Thin plastic skins close the rear of a drone's centre wing, and without backing they would drum and dent. Design the filler that supports them there.

Distances run aft from the leading edge and outward from the wing's centre.
- The gap between the skins, less glue, closes from 24 mm at 250 mm aft to 3.8 mm at 340 mm aft. The lower skin is nearly flat.
- A spar's flanges end at 228 mm aft.
- An end rib stands 571 mm out on each side.
- At the centre, 330 mm aft, a 14.5 mm hole for a screw post must stay free.
- Air load on the skins: 0.8 kPa.
- As little mass as possible, since it sits well behind the balance point.
- Two per aircraft, 120 a year, the same piece for both sides.

Support over a large area at very low mass calls for rigid foam. The wing has a constant section here, so one profile serves the whole length and can be sawn from a block by wire, with no tool. Having no handed features, it fits either side.

The profile runs from 256 to 335 mm aft, where the gap falls from about 22 to 5 mm. It is bonded to both skins and ties them together. Its forward part is hollow: 4 mm of foam lies behind each skin, joined by a 4 mm front wall. The wire enters the hollow through a slit in that wall, which is glued shut afterwards. The hollow narrows from 13 mm to 5 mm and stops at 291 mm aft. Behind that it would soon pinch out and save next to nothing, so the foam is solid.

Each piece is 556 mm long. It starts 14.5 mm from the wing's centre, which keeps it clear of the screw post's hole, and ends at the rib with room for glue.

CAD program (build123d, mm):

```python
"""Trailing core: x along the span from the piece's own middle, which lies 292.7 mm out from the wing's centre; y aft from the leading edge, z up from the chord plane."""

import math
from bisect import bisect
from functools import cache
from build123d import *

BOND = 0.1
SEAM = 0.3  # gap round hatches and field joints
RIB = 3
END_RIB = 6
CHORD = 360
TIP_CHORD = 180
SWEEP = 135
BOOM_X = 595
SADDLE_W = 36
END_X = BOOM_X - SADDLE_W / 2  # the centre wing's end rib, which the saddle is clamped to
PANEL = 916.5
SKIN = 0.75
EDGE = 1.0
UPPER = ((0, 0), (0.01, 1.8), (0.025, 3.0), (0.05, 4.5), (0.1, 6.5), (0.17, 8.4), (0.28, 10.1), (0.38, 10.6), (0.48, 10.1), (0.6, 8.2), (0.7, 6.0), (0.8, 3.8), (0.9, 1.8), (1, 0))
LOWER = ((0, 0), (0.01, 1.1), (0.025, 1.7), (0.05, 2.3), (0.1, 3.0), (0.17, 3.4), (0.24, 3.5), (0.3, 3.45), (0.35, 3.2), (0.4, 2.8), (0.5, 2.0), (0.6, 1.2), (0.7, 0.4), (0.78, 0), (1, 0))
SPIGOT = 10
MAIN_SPAR = 0.15
BOX_W = 28
CENTRE_RIB_X = 85
LINER = 4
NOSE_SHARE = 0.04
CENTRE_CORE_END, TRAILING_CORE = 188, (256, 335)
JOINER_Y = 125
JOINER_Z = 11
CENTRE_SLEEVE_D = 32
HINGE_Y = 291
TAIL_CHORD = 180
TAIL_L = 560
TAIL = ((0, 0), (0.01, 1.5), (0.04, 3.1), (0.1, 4.7), (0.19, 5.4), (0.35, 5.4), (0.53, 5.4), (0.58, 5.1), (0.62, 4.67), (0.8, 2.46), (1, 0))
TAIL_SPAR_D = 12
TAIL_SPAR_Y = 22
TAIL_CORE_END = 113
CUT, KEEP = Mode.SUBTRACT, Mode.INTERSECT


def curve(table, x):
    """The row of a table at x, on curves through its rows that never overshoot them."""
    k = min(max(bisect([r[0] for r in table], x) - 1, 0), len(table) - 2)
    h = table[k + 1][0] - table[k][0]
    t = (x - table[k][0]) / h
    row = []
    for c in range(1, len(table[0])):
        rates = [(table[i + 1][c] - table[i][c]) / (table[i + 1][0] - table[i][0]) for i in (max(k - 1, 0), k, min(k + 1, len(table) - 2))]
        p, q = (2 * a * b / (a + b) if a * b > 0 else 0 for a, b in zip(rates, rates[1:]))
        row.append((1 + 2 * t) * (1 - t) ** 2 * table[k][c] + t * (1 - t) ** 2 * h * p + t * t * (3 - 2 * t) * table[k + 1][c] + t * t * (t - 1) * h * q)
    return row


def steps(a, b, count):
    return [a + (b - a) * k / count for k in range(count + 1)]


def spline(points):
    return Edge.make_spline([Vector(*p) for p in points], parameters=list(range(len(points))))


def closed(*runs):
    """A face from splines through runs of points, joined by straight lines."""
    edges = [spline(run) for run in runs if len(run) > 1]
    edges += [Edge.make_line(a[-1], b[0]) for a, b in zip(runs, runs[1:] + runs[:1]) if math.dist(a[-1], b[0]) > 1e-5]
    return Face(Wire(edges))


def outline(points, plane=Plane.XY):
    with BuildSketch(plane) as sketch:
        with BuildLine():
            Polyline(*points, close=True)
        make_face()
    return sketch.sketch


@cache
def by_root(table):
    return [(s**0.5, z) for s, z in table]


def height(table, chord, share):
    """Of a skin's outside above the chord plane."""
    root = max(share, 0) ** 0.5
    return chord * curve(by_root(table), root)[0] / 100 + EDGE * math.tanh(10 * root)


def foil(table, chord, inset=0.0, first=0.0, last=1.0):
    """One side of a section from the nose aft, as (y, z) with z up, moved in by inset."""
    points = []
    for root in steps(first**0.5, last**0.5, 44):
        a, b = max(root - 0.002, 0) ** 2, (root + 0.002) ** 2
        tangent = Vector(chord * (b - a), height(table, chord, b) - height(table, chord, a)).normalized() if root else Vector(0, 1)
        points.append((chord * root**2 + inset * tangent.Y, height(table, chord, root**2) - inset * tangent.X))
    return points


def section(chord, inset=0.0, first=0.0, last=1.0, nose=(0, 0), tables=(UPPER, LOWER)):
    """A whole section in a sketch's plane, between two shares of the chord."""
    top, bottom = ([(nose[0] + y, nose[1] + up * z) for y, z in foil(table, chord, inset, first, last)] for table, up in zip(tables, (1, -1)))
    return closed(top, bottom[::-1])


def station(x):
    """Leading edge and chord of the outer wing, x from its root."""
    return SWEEP * x / PANEL, CHORD + (TIP_CHORD - CHORD) * x / PANEL


SPINE_HOLE = 14.5
BOX_REAR = MAIN_SPAR * CHORD + BOX_W / 2


def rib_outline(x, thickness, front, rear):
    """The wing's inside at a rib, from front to rear; x from the outer wing's root, or None in the centre wing."""
    with BuildSketch() as sketch:
        with Locations(((front + rear) / 2, 0)):
            Rectangle(rear - front, 100)
        for nose, chord in [(0, CHORD)] if x is None else [station(x + side * thickness / 2) for side in (-1, 1)]:
            add(section(chord, SKIN + BOND, last=0.95, nose=(nose, 0)), mode=KEEP)
    return sketch.sketch


def lighten(spots):
    with BuildSketch() as sketch:
        for y, z, d in spots:
            with Locations((y, z)):
                Circle(d / 2)
    return sketch.sketch


CENTRE_SLEEVE_HOLE = CENTRE_SLEEVE_D + 2 * BOND


def between(front, rear):
    """The band of a section's sketch from front to rear."""
    return outline([(front, -60), (rear, -60), (rear, 60), (front, 60)])


def hollow_of(chord, front, rear, tables=(UPPER, LOWER)):
    """What lies inside the liners."""
    with BuildSketch() as sketch:
        add(section(chord, SKIN + BOND + LINER, 0.9 * front / chord, 1.03 * rear / chord, tables=tables))
        add(between(front, rear), mode=KEEP)
    return sketch.sketch


@cache
def core_section(name):
    """Of the foam profiles in the centre wing and the tail."""
    with BuildSketch() as sketch:
        if name == "nose":
            add(rib_outline(None, 0, 0, NOSE_SHARE * CHORD))
        elif name == "centre":
            add(rib_outline(None, 0, BOX_REAR + BOND, CENTRE_CORE_END))
            add(hollow_of(CHORD, BOX_REAR, JOINER_Y - LINER / 2) + hollow_of(CHORD, JOINER_Y + LINER / 2, CENTRE_CORE_END - LINER), mode=CUT)
            add(lighten([(JOINER_Y, JOINER_Z, CENTRE_SLEEVE_HOLE + LINER + 1)]))
            with Locations((JOINER_Y, 0)):
                Rectangle(5 * LINER, 2 * (JOINER_Z - LINER / 2))
            add(lighten([(JOINER_Y, JOINER_Z, CENTRE_SLEEVE_HOLE)]), mode=CUT)
        elif name == "trailing":
            add(rib_outline(None, 0, *TRAILING_CORE))
            add(hollow_of(CHORD, TRAILING_CORE[0] + LINER, HINGE_Y), mode=CUT)
        else:
            add(tail_section(SKIN + BOND, last=0.7))
            add(between(0, TAIL_CORE_END), mode=KEEP)
            add(hollow_of(TAIL_CHORD, TAIL_SPAR_Y + TAIL_SPAR_D / 2 + LINER, TAIL_CORE_END - LINER, (TAIL, TAIL)), mode=CUT)
            add(lighten([(TAIL_SPAR_Y, 0, TAIL_SPAR_HOLE)]), mode=CUT)
    return sketch.sketch


CORE_END = END_X - END_RIB - BOND
CORE_L = {"nose": 2 * CORE_END, "centre": CORE_END - CENTRE_RIB_X - RIB / 2 - BOND, "trailing": CORE_END - SPINE_HOLE, "tail": TAIL_L - 2 * SPIGOT - 2 * SEAM}


def tail_section(inset=0.0, first=0.0, last=1.0):
    return section(TAIL_CHORD, inset, first, last, tables=(TAIL, TAIL))


TAIL_SPAR_HOLE = TAIL_SPAR_D + 2 * BOND
name = "trailing"

with BuildPart() as piece:
    extrude(Plane.YZ * core_section(name), amount=CORE_L[name] / 2, both=True)

result = piece.part
```
